Carries 228 A from the left pole of a breaker up to a contactor that stands further forward. Datum: the breaker's terminal screw and face; x right, y up, z forward.
- Breaker: M8 thread at the origin; its recess ends 10 mm below the screw.
- Contactor: M8 stud at (-10, 189), seat at z 86; its terminal bar begins at y 177.
- Surge lead: M5 screw from the front at (0, 18).
- Fuse holder: M5 screw from the front at (-10, 167), on the upper level; its foot is 12 × 16 and needs a flat seat.
- Current transformer: window 30.5 × 10.5, slid on from the breaker end; it occupies y 56 to 102 on the lower level.
- The middle phase's bar runs along x 35.
- 1,000 a year.

The bar must shift 10 mm sideways and climb 86 mm. I do the first in the outline and the second with two square folds, so a laser and a brake make it from 5 mm ETP copper.

At 20 × 5 mm it runs at 2.3 A/mm² and loses about 2.4 W between its end screws with the copper at 20 °C. The sidestep sits low, between y 24 and 44, before the transformer. Across the step the bar measures 30 mm, so the 30.5 mm window just passes over it.

The riser stands at y 146. Below it the straight run clears the transformer's 102. Above it the flat begins at 153.5, before the fuse holder's foot at 159. Both folds have a 5 mm inside radius, equal to the thickness. The M5 holes are tapped in the bar itself, so neither needs a nut behind. It is tinned for the joints.

CAD program (OpenSCAD, mm):

```openscad
// Link L1.

$fn = 96;
eps = 0.01;

PHASE_PITCH = 45;
BREAKER_Z = 600;
BREAKER_PITCH = 35;
BREAKER_TERMINAL = 71;
SWITCH_Z = 940;
CHASSIS_HAT = [166, 14, 24];
CONTACT_GAP = 7;
WIPE = 2;
STROKE = CONTACT_GAP + WIPE;
CORE_W = 84;
CORE_LEG = 27.5;
ARMATURE_LEG = 14.5;
YOKE = CORE_W / 6;
CORE_Z = 2.5;
POLE_Z = CORE_Z + YOKE + CORE_LEG;
ARMATURE_Z = POLE_Z + STROKE + ARMATURE_LEG + YOKE;  // its back, open
ARMATURE_FLOAT = 1.5;
BEAM_T = 6;
CEILING_Z = ARMATURE_Z + ARMATURE_FLOAT + BEAM_T;  // the carrier rests here when open
DECK_Z = CEILING_Z + 8;
BAR_W = 20;  // 228 A at 2.3 A/mm2
BAR_T = 5;
BAR_END = 12;
TERMINAL_Y = 80;
LOW_LEVEL = 30;  // underside of the bars on the breakers' terminals
HIGH_LEVEL = CHASSIS_HAT[1] + DECK_Z + BAR_T;  // and on the contactors'
SPREAD = PHASE_PITCH - BREAKER_PITCH;
SPREAD_FROM = 24;  // from the breaker's terminal screw
SPREAD_TO = 44;
BAR_NOSE = 9.5;
TERMINAL_HIGH = BREAKER_Z + BREAKER_TERMINAL;
LINK_RISE_Z = 817;
LINK_TAP_Z = 838;
SURGE_TAP_Z = 689;
CLEAR = 9;  // M8

pole = -1;

end = SWITCH_Z - TERMINAL_Y - TERMINAL_HIGH;
lift = HIGH_LEVEL - LOW_LEVEL;

function reversed(points) = [for (i = [len(points) - 1 : -1 : 0]) points[i]];

// Direction of a line's i-th stretch, and the normal to the left of a direction
function way(points, i) =
    let (d = points[i + 1] - points[i]) atan2(d.y, d.x);
function left(angle) = [-sin(angle), cos(angle)];

// Arc around the i-th corner of a middle line, at a distance to its left
function bend(points, i, t, side) =
    let (
        a = way(points, i - 1),
        turn = way(points, i) - a,
        radius = sign(turn) * 1.5 * t,
        centre = points[i] + (left(a) + left(a + turn)) * radius / (1 + cos(turn)),
        steps = ceil($fn * abs(turn) / 360)
    )
    [for (k = [0 : steps]) centre + left(a + turn * k / steps) * (side - radius)];

function skin(points, t, side) =
    let (last = len(points) - 1)
    [
        points[0] + left(way(points, 0)) * side,
        for (i = [1 : last - 1]) each bend(points, i, t, side),
        points[last] + left(way(points, last - 1)) * side
    ];

// Section of sheet t thick along a middle line, each bend with an inside radius of t.
module folded(points, t) {
    polygon(concat(skin(points, t, -t / 2), reversed(skin(points, t, t / 2))));
}

module holes(spots, d, start, end) {
    for (p = spots)
        translate([p.x, p.y, start - eps])
            cylinder(d = d, h = end - start + 2 * eps);
}

// Outline of a bar from a breaker's terminal screw along +y, spread from the breaker's pitch to the phases'.
module spread_bar(pole, length) {
    mitre = pole * BAR_W / 2 * tan(atan2(SPREAD, SPREAD_TO - SPREAD_FROM) / 2);
    function edge(s) = [
        [s * BAR_W / 2, -BAR_NOSE],
        [s * BAR_W / 2, SPREAD_FROM - s * mitre],
        [pole * SPREAD + s * BAR_W / 2, SPREAD_TO - s * mitre],
        [pole * SPREAD + s * BAR_W / 2, length]
    ];
    polygon(concat(edge(1), reversed(edge(-1))));
}

function link_line(start, end) =
    let (
        rise = LINK_RISE_Z - TERMINAL_HIGH,
        low = BAR_T / 2,
        high = HIGH_LEVEL - LOW_LEVEL + BAR_T / 2
    )
    [[start, low], [rise, low], [rise, high], [end, high]];

difference() {
    intersection() {
        rotate([90, 0, 90])
            linear_extrude(4 * BAR_W, center = true)
                folded(link_line(-BAR_NOSE, end + BAR_END), BAR_T);
        translate([0, 0, -eps])
            linear_extrude(lift + BAR_T + 2 * eps)
                spread_bar(pole, end + BAR_END);
    }
    holes([[0, 0], [pole * SPREAD, end]], CLEAR, 0, lift + BAR_T);
    holes([[0, SURGE_TAP_Z - TERMINAL_HIGH], [pole * SPREAD, LINK_TAP_Z - TERMINAL_HIGH]], 5, 0, lift + BAR_T);
}
```
